A spraying drone's arms fold sideways for transport. We need the inner half of the fold joint, fixed in the end of the inner arm tube; 1,800 a year. Datum: the joint's split face on the tube's axis, x outward.

- Tube: 40 mm outside, 37 mm bore, ending at x = -25.
- Hinge: vertical 4 mm spring pin, 22 mm long, at x = 0, y = 15. The other half brings an 11 mm thick knuckle of 5 mm radius, centred in height, and swings 115 degrees.
- Lock: a hand nut with a 46 x 3 mm stub trapezoidal thread that works inboard of x = -12. It slides on from outside; its bore is 43.4 mm.
- A 4 mm dowel at y = -15 must stand 3 mm out of the split face, to take twist.
- Leads in a 9.5 mm braid pass through the middle, in a bush of 17.9 mm, 10 mm long.
- Load: locked, 57 N m of bending. Unlocked, a 1.3 kg motor unit hangs 382 mm out.
- Outdoors, in spray.

Most of this part is round, so it is turned and threaded first, then milled for the hinge. I use 7075-T6, anodised, because the thread is worked by hand at every trip and the hinge lugs are small.

A 36.8 mm plug goes 40 mm into the tube, with 0.1 mm all round for glue, and two M3 cross screws back up the bond. With a 24 mm bore its section modulus is about 4,000 mm³. Some 61 N m at the tube's end gives 15 MPa.

The thread stands at 46 mm and the nose in front of it at 43 mm, so the nut slides over the hinge before it engages.

Two lugs, 5.4 mm thick, leave 11.2 mm for the knuckle. Unlocked, 4.9 N m over their 16.6 mm spacing is about 300 N on each, which is little. The steps behind them give the other half room to swing.

The bore narrows to 18 mm at the split face to seat the bush. The dowel is glued in a 4.05 mm hole.

CAD program (build123d, mm):

```python
"""Fold fork."""

from math import radians, tan
from build123d import *

TUBE_D, TUBE_WALL = 40, 1.5
TUBE_BORE = TUBE_D - 2 * TUBE_WALL
PIN_Y, PIN_D, PIN_L = 15, 4, 22
KNUCKLE_R, TONGUE_W, KNUCKLE_PLAY = 5, 11, 0.2
FOLD_D, FOLD_BORE, PLUG_BORE = 43, 18, 24
PLUG_D = TUBE_BORE - 0.2  # room for the glue
STEP_X, STEP_Y = 10.2, 9.8
FORK_L = 25
PLUG_L = 40
THREAD_D = 46
THREAD_PITCH = 3
THREAD_X = -12
THREAD_ROOT = 43.2
THREAD_TIP = 1.2
THREAD_ANGLE = 30
THREAD_TAKE_UP = 0.08
CROSS_X = 28
CROSS_TOP = 19.75
CROSS_RELIEF = 4.6
DOWEL_L, DOWEL_OUT, DOWEL_GLUED = 12, 3, 4.05
SLEEVE_X = -24
TO_X = Rot(0, 90, 0)
TO_Y = Rot(-90, 0, 0)
TO_MINUS_Y = Rot(90, 0, 0)


def turned(profile, axis=Axis.Z):
    """A body of revolution from (radius, length) corners, about z or x."""
    with BuildPart() as body:
        with BuildSketch(Plane.XZ):
            Polygon(*(profile if axis == Axis.Z else [(a, r) for r, a in profile]), align=None)
        revolve(axis=axis)
    return body.part


def bores(places, diameter, depth):
    """Cutters for holes that go down from each place."""
    return [(p if isinstance(p, Location) else Pos(p)) * Solid.make_cylinder(diameter / 2, depth, Plane.XY.offset(-depth)) for p in places]


FORK_SCREWS = [Pos(-FORK_L - CROSS_X, 0, 0) * turn * Pos(0, 0, CROSS_TOP) for turn in (TO_Y, TO_MINUS_Y)]


def fold_half(profile, side, lugs, screws):
    """One half of the fold. side is the way from the split face to its plug; lugs are (from, to) along the pin."""
    with BuildPart() as blank:
        add(turned(profile, Axis.X))
    with BuildPart() as room:
        with BuildSketch(Plane.XY.offset(-30)):
            Polygon((0, -30), (0, STEP_Y), (side * STEP_X, STEP_Y), (side * STEP_X, 30), (-side * 10, 30), (-side * 10, -30), align=None)
        extrude(amount=60, dir=(0, 0, 1))
        for low, high in lugs:
            with BuildSketch(Plane.XY.offset(low)):
                with Locations((0, PIN_Y)):
                    Circle(KNUCKLE_R)
                with Locations((side * STEP_X / 2, PIN_Y)):
                    Rectangle(STEP_X, 2 * KNUCKLE_R)
                with Locations((side * STEP_X / 2, STEP_Y + 1)):
                    Rectangle(STEP_X, 2)
            extrude(amount=high - low, mode=Mode.SUBTRACT)
    with BuildPart() as half:
        add(blank.part)
        add(room.part, mode=Mode.SUBTRACT)
        with Locations(*[p * Pos(0, 0, PLUG_D / 2 - CROSS_TOP) for p in screws]):
            CounterSinkHole(1.5, CROSS_RELIEF / 2, 8, 90)
        add(bores([(0, PIN_Y, PIN_L / 2)], PIN_D, PIN_L), mode=Mode.SUBTRACT)
    return half.part


FORK_END = -FORK_L - PLUG_L
FORK_OUTSIDE = [(PLUG_D / 2 - 1, FORK_END), (PLUG_D / 2, FORK_END + 1), (PLUG_D / 2, -FORK_L), (THREAD_D / 2 - 1, -FORK_L), (THREAD_D / 2, 1 - FORK_L),
                (THREAD_D / 2, THREAD_X), (FOLD_D / 2, THREAD_X + 1.5), (FOLD_D / 2, KNUCKLE_R)]
FORK_INSIDE = [(FOLD_BORE / 2, KNUCKLE_R), (FOLD_BORE / 2, -14), (PLUG_BORE / 2, -17), (PLUG_BORE / 2, FORK_END + 1), (PLUG_BORE / 2 + 1, FORK_END)]
EAR_IN = TONGUE_W / 2 + KNUCKLE_PLAY / 2
NUT_START = SLEEVE_X - THREAD_PITCH
FORK_START = NUT_START - THREAD_PITCH / 2 - THREAD_TAKE_UP  # the flanks bear, as the nut is tight


def thread_groove(floor, mouth, start, turns):
    """Cutters for a right-hand groove along x, one a turn; floor and mouth are diameters."""
    half = THREAD_TIP / 2 + abs(mouth - floor) / 2 * tan(radians(THREAD_ANGLE / 2))
    with BuildPart() as turn:
        with BuildLine() as path:
            Helix(THREAD_PITCH, THREAD_PITCH, floor / 2)
        with BuildSketch(Plane.XZ):
            Polygon((floor / 2, -THREAD_TIP / 2), (mouth / 2, -half), (mouth / 2, half), (floor / 2, THREAD_TIP / 2), align=None)
        sweep(path=path.line, is_frenet=True)
    return [Pos(start + k * THREAD_PITCH, 0, 0) * TO_X * turn.part for k in range(turns)]


with BuildPart() as fork:
    add(fold_half(FORK_OUTSIDE + FORK_INSIDE, -1, [(-PIN_L / 2, -EAR_IN), (EAR_IN, PIN_L / 2)], FORK_SCREWS))
    add(bores([Pos(0, -PIN_Y, 0) * TO_X], DOWEL_GLUED, DOWEL_L - DOWEL_OUT + 1), mode=Mode.SUBTRACT)
    for turn in thread_groove(THREAD_ROOT, THREAD_D + 0.4, FORK_START, 7):
        add(turn, mode=Mode.SUBTRACT)

result = fork.part
```
